Everything that enters our robot arm comes through the back of its base. I'm after the panel that closes it and carries the connections.

Take the base's centreline and the bench as datum. The opening is 96 mm wide, from 24 to 163 mm up. The milled face round it is 130 mm wide and reaches 179 mm. A foam gasket goes between.

The panel carries:
- a heavy-duty connector, cut-out 35 × 86 mm, flange 43 × 113 mm, four M4 on 32 × 103 mm;
- two M12 × 1 air unions, 14 mm across flats;
- inside, a 44 × 84 mm circuit board on M3 posts, holes on 37 × 77 mm;
- a 58 × 17 mm battery holder that is changed from outside, under its own small cover;
- three M4 earth screws inside.

No screw hole within the gasket may leak: the base is IP65. The connector is locked by a hand lever. 600 are needed yearly.

Leak-tight screw holes decide the thickness. An M4 thread here needs a drilled hole about 7.4 mm deep, so an 8 mm plate keeps it blind where 6 mm would be pierced. I use 5052 aluminium, laser cut, then drilled and tapped from both sides, and painted with the threads and earth points masked.

The plate is 128 × 172 mm and ends 1 mm inside the milled face at the sides and top. Eight M4 screws stand in two columns at 50 mm pitch, outside the opening, to press the gasket evenly.

The connector sits 22 mm to one side of the centreline and the board 23 mm to the other, so they lie side by side. The battery passes a 62 × 20 mm window below them, with two blind M4 threads for its cover.

The air unions screw into through threads 19 mm apart, which leaves 5 mm between their 14 mm flats. They bring their own seals.

The model, in OpenSCAD:

```openscad
// Connector plate.

$fn = 96;
eps = 0.01;

PITCH = [[3, 0.5], [4, 0.7], [12, 1]];
CLEARANCE = 4.5;  // for the M4 panel screws
DRILL_POINT = 0.364;  // depth of a 140 degree point over its radius
GASKET_GAP = 1;
AIR_UNION = 12;
LUG_SHEET = 1;
BOX_BACK = -158;
PANEL_SHEET = 8;  // thick enough for blind threads
PANEL_INSIDE = BOX_BACK - GASKET_GAP;
PANEL_OUTSIDE = PANEL_INSIDE - PANEL_SHEET;
PANEL_SPOTS = [for (y = [-56, 56], z = [17, 67, 117, 167]) [y, z]];
CONNECTOR_AT = [22, 111];
CONNECTOR_FLANGE = 4;  // thickness
CONNECTOR_CUT = [35, 86];
CONNECTOR_SPOTS = four_corners(16, 51.5, CONNECTOR_AT);
BOARD_AT = [-23, 116];
BOARD_POST = [3, 4];  // thread and its length
BOARD_SPOTS = four_corners(18.5, 38.5, BOARD_AT);
BATTERY_AT = [0, 36];
BATTERY_WINDOW = [62, 20];
BATTERY_SHEET = 3;
BATTERY_COVER_SPOTS = [for (y = [-38, 38]) BATTERY_AT + [y, 0]];
AIR_INLETS = [[-38, 63], [-19, 63]];
PANEL_EARTHS = [
    [22, 62],  // plate
    [22, 51],  // to the turret
    [-8, 53]   // to the arm
];

function four_corners(a, b, centre = [0, 0]) =
    [for (s = [[1, 1], [-1, 1], [-1, -1], [1, -1]]) centre + [s.x * a, s.y * b]];

function pitch(size) = lookup(size, PITCH);

function tap_drill(size) = size - pitch(size);

// Depth of a blind thread for a screw that first passes through a grip.
function thread_depth(size, length, grip) = length - grip + 2 * pitch(size);

module rectangle(a, b, radius) {
    offset(r = radius) offset(delta = -radius)
        translate(a) square(b - a);
}

// A blind thread with its drilled core, going down from z = 0.
module tapped(size, depth) {
    r = size / 2;
    core = tap_drill(size) / 2;
    drilled = depth + 2 * pitch(size);
    rotate_extrude()
        polygon([
            [0, -drilled - core * DRILL_POINT],
            [core, -drilled],
            [core, -depth],
            [r, -depth],
            [r, eps],
            [0, eps]
        ]);
}

module at(spots) {
    for (spot = spots) translate(spot) children();
}

module from_outside() {
    mirror([0, 0, 1]) children();
}

module from_inside() {
    translate([0, 0, PANEL_SHEET]) children();
}

module panel_face() {
    difference() {
        rectangle([-64, 6], [64, 178], 4);
        rectangle(CONNECTOR_AT - CONNECTOR_CUT / 2, CONNECTOR_AT + CONNECTOR_CUT / 2, 2);
        rectangle(BATTERY_AT - BATTERY_WINDOW / 2, BATTERY_AT + BATTERY_WINDOW / 2, 3);
        at(PANEL_SPOTS) circle(d = CLEARANCE);
        at(AIR_INLETS) circle(d = AIR_UNION);
    }
}

// Drawn with the outside at z = 0, then stood up across X.
module connector_plate() {
    translate([PANEL_OUTSIDE, 0, 0]) rotate([90, 0, 90])
        difference() {
            linear_extrude(PANEL_SHEET) panel_face();

            // connector screws
            from_outside() at(CONNECTOR_SPOTS)
                tapped(4, thread_depth(4, 8, CONNECTOR_FLANGE));

            // battery cover screws
            from_outside() at(BATTERY_COVER_SPOTS)
                tapped(4, thread_depth(4, 8, GASKET_GAP + BATTERY_SHEET));

            // earth screws, each holds one ring terminal
            from_inside() at(PANEL_EARTHS)
                tapped(4, thread_depth(4, 5, LUG_SHEET));

            // board posts
            from_inside() at(BOARD_SPOTS)
                tapped(BOARD_POST[0], BOARD_POST[1] + 1);
        }
}

connector_plate();
```
